- Backs the seam between two removable side sheets of an electrical cabinet. With the sheets off, it must come out too and leave the side fully open.
- Datum: seam line, rear face of the sheets' gaskets, floor.
- The cabinet's lips, flush with that face, end at 156 mm below and start at 1,644 mm above.
- Each sheet has a gasket along its edge, from 2 to 28 mm off the seam.
- M5 screws through the sheets, 16 mm to each side of the seam, at heights of 500, 900 and 1,300 mm.
- Cables inside leave 30 mm of depth behind the gaskets.
- Load: gasket pressure only. Damp workshop air.
- Yearly need: 30.

A straight, stiff bar with threads is all this takes. I saw it from S235 hollow section, 60 x 20 x 3 mm, drill and tap it, and powder coat it. Folded sheet would need nuts for the screws; the 3 mm wall takes M5 directly, with almost four turns of thread.

The 60 mm face has rounded corners of 6 mm, so it is flat to 24 mm on each side of the seam. Each gasket bears on 22 of its 26 mm, and the screws lie within that. At 20 mm deep it stays 10 mm clear of the cables.

At 1,488 mm, exactly the height between the lips, it would have no room for the powder coat or the saw's tolerance, and would jam where it must come out freely. So it is 1,486 mm long, which leaves a gap of 1 mm at each end. The gaskets bridge these gaps from lip to post, and 2 mm soft foam tape on both ends closes them in the 4 mm between the gaskets.

Six threaded holes, 16 mm to each side of the seam, go through the outer wall only. The sheets' own screws are the post's only fixing, so it lifts out once they are undone.

The part in build123d (millimetres):

```python
"""Middle post. y = 0 is the seam and z = 0 the floor; x counts from the cabinet's middle, and the gaskets' rear face lies at x = 197.5."""

from build123d import *

PITCH = {4: 0.7, 5: 0.8, 6: 1, 8: 1.25, 10: 1.5, 12: 1.75, 16: 2, 20: 2.5, 24: 3}
WASHER = (6.4, 18, 1.6)  # ISO 7093, under the screws that bear on plastic
GASKET_T = 2
CONSOLE_AT, CONSOLE_ANGLE = (1490, -2304), -58
CONSOLE_HALF = 200
CONSOLE_D = 1240
CONSOLE_Z = (120, 1680)
CONSOLE_T = 2.5
CONSOLE_RIM = 25
SIDE_X = CONSOLE_HALF + GASKET_T
SIDE_LIP = 36
SIDE_EDGE = 14
MIDDLE_POST = (20, 60)
CONSOLE_POST_WALL = 3
END_GAP = 1  # from each end to the lip, for powder coat and saw tolerance; soft foam tape closes it at the seam
X = Vector(1, 0, 0)
Z = Vector(0, 0, 1)
HERE, CUT = Location(), Mode.SUBTRACT
ON_BASE = (Align.CENTER, Align.CENTER, Align.MIN)


def stand(point, up=Z, along=None):
    return Location(Plane(origin=point, x_dir=along, z_dir=up))


def level(z):
    return Plane.XY.offset(z)


def span(middle, size):
    return middle - size / 2, middle + size / 2


def spaced(count, pitch, middle=0):
    return [middle + (k - (count - 1) / 2) * pitch for k in range(count)]


def rods(points, way, d, length, mode=Mode.ADD):
    with Locations(*[stand(p, way) for p in points]):
        Cylinder(d / 2, length, align=ON_BASE, mode=mode)


def patch(u, v, radius=0, mode=Mode.ADD):
    """A rectangle in the open sketch."""
    with Locations((sum(u) / 2, sum(v) / 2)):
        if radius:
            RectangleRounded(abs(u[1] - u[0]), abs(v[1] - v[0]), radius, mode=mode)
        else:
            Rectangle(abs(u[1] - u[0]), abs(v[1] - v[0]), mode=mode)


def tube(plane, u, v, wall, length):
    """A length of rectangular hollow section."""
    with BuildSketch(plane) as section:
        patch(u, v, 2 * wall)
        patch((u[0] + wall, u[1] - wall), (v[0] + wall, v[1] - wall), wall, CUT)
    extrude(section.sketch, length)


def mirrored(v):
    return Vector(-v.X, v.Y, v.Z)


def heading(frame, way):
    return (frame * Pos(way)).position - frame.position


class Screws:
    """Screws of one size. points: where the heads bear; way: out of the work; grip: what they pass before their thread;
    frames: where the pattern stands in the machine; both: it is repeated on the left side; nut: the piece that lies
    behind the grip and a sheet of that thickness. All are class 12.9 or stainless, and set in thread-locker."""

    seats = {}

    def __init__(self, size, points, way, grip, frames=(HERE,), both=False, head="Screw", nut=None, sheet=0, washer=False):
        self.d, self.length = (int(n) for n in size[1:].split("x"))
        self.points, self.way, self.grip, self.sheet, self.copies, self.nuts, self.washers = [Vector(p) for p in points], way, grip, sheet, [], [], []
        places = [((f * Pos(p)).position, heading(f, way)) for f in frames for p in self.points]
        for point, out in places + [(mirrored(p), mirrored(w)) for p, w in places if both]:
            self.copies.append(self.listed(f"{head} {size}", point + out * WASHER[2] * washer, out))
            if washer:
                self.washers.append(self.listed(f"Large washer M{self.d}", point, out))
            if nut:
                self.nuts.append(self.listed(f"{nut} M{self.d}", point - out * (grip + sheet), -out))

    def listed(self, piece, point, out):
        self.seats.setdefault(piece, []).append(stand(point, out))
        return f"{piece}-{len(self.seats[piece])}", out

    def seen(self, frame, depth):
        """The pattern in another piece's coordinates, so deep under the heads, and the way in."""
        return [(frame * Pos(p - self.way * depth)).position for p in self.points], heading(frame, -self.way)

    def threads(self, depth=None, frame=HERE):
        points, way = self.seen(frame, self.grip)
        return [thread(self.d, p, p + way * (depth or self.length - self.grip + 3)) for p in points]


def thread(d, start, end, male=False, pitch=None):
    return {"male": male, "d": d, "pitch": pitch or PITCH[d], "from": list(start), "to": list(end)}


CONSOLE = Pos(*CONSOLE_AT, 0) * Rot(0, 0, CONSOLE_ANGLE)


def panel_screws(points, way, grip, frames=(HERE,), size="M6x12", **more):
    return Screws(size, points, way, grip, frames, head="Button screw", **more)


CONSOLE_SIDE_L = (CONSOLE_D - 2 * CONSOLE_RIM) / 2
CONSOLE_SIDES = [CONSOLE * Pos(0, y, 0) for y in span(CONSOLE_D / 2, CONSOLE_SIDE_L)]
SIDE_GRIP, SIDE_SCREW_Y = CONSOLE_T + GASKET_T, CONSOLE_SIDE_L / 2 - 2 - SIDE_EDGE
CONSOLE_POST_SCREWS = panel_screws([(SIDE_X, y, z) for y in (-SIDE_SCREW_Y, SIDE_SCREW_Y) for z in spaced(3, 400, sum(CONSOLE_Z) / 2)], X, SIDE_GRIP, CONSOLE_SIDES, "M5x12")
size = MIDDLE_POST
holes = span(0, CONSOLE_SIDE_L - 2 * SIDE_SCREW_Y)

face, foot = CONSOLE_HALF - CONSOLE_T, CONSOLE_Z[0] + SIDE_LIP + END_GAP
with BuildPart() as post:
    tube(level(foot), (face - size[0], face), span(0, size[1]), CONSOLE_POST_WALL, CONSOLE_Z[1] - SIDE_LIP - END_GAP - foot)
    rods([(face, y, z) for y in holes for z in {p.Z for p in CONSOLE_POST_SCREWS.points}], -X, CONSOLE_POST_SCREWS.d, CONSOLE_POST_WALL, CUT)

result = post.part
```
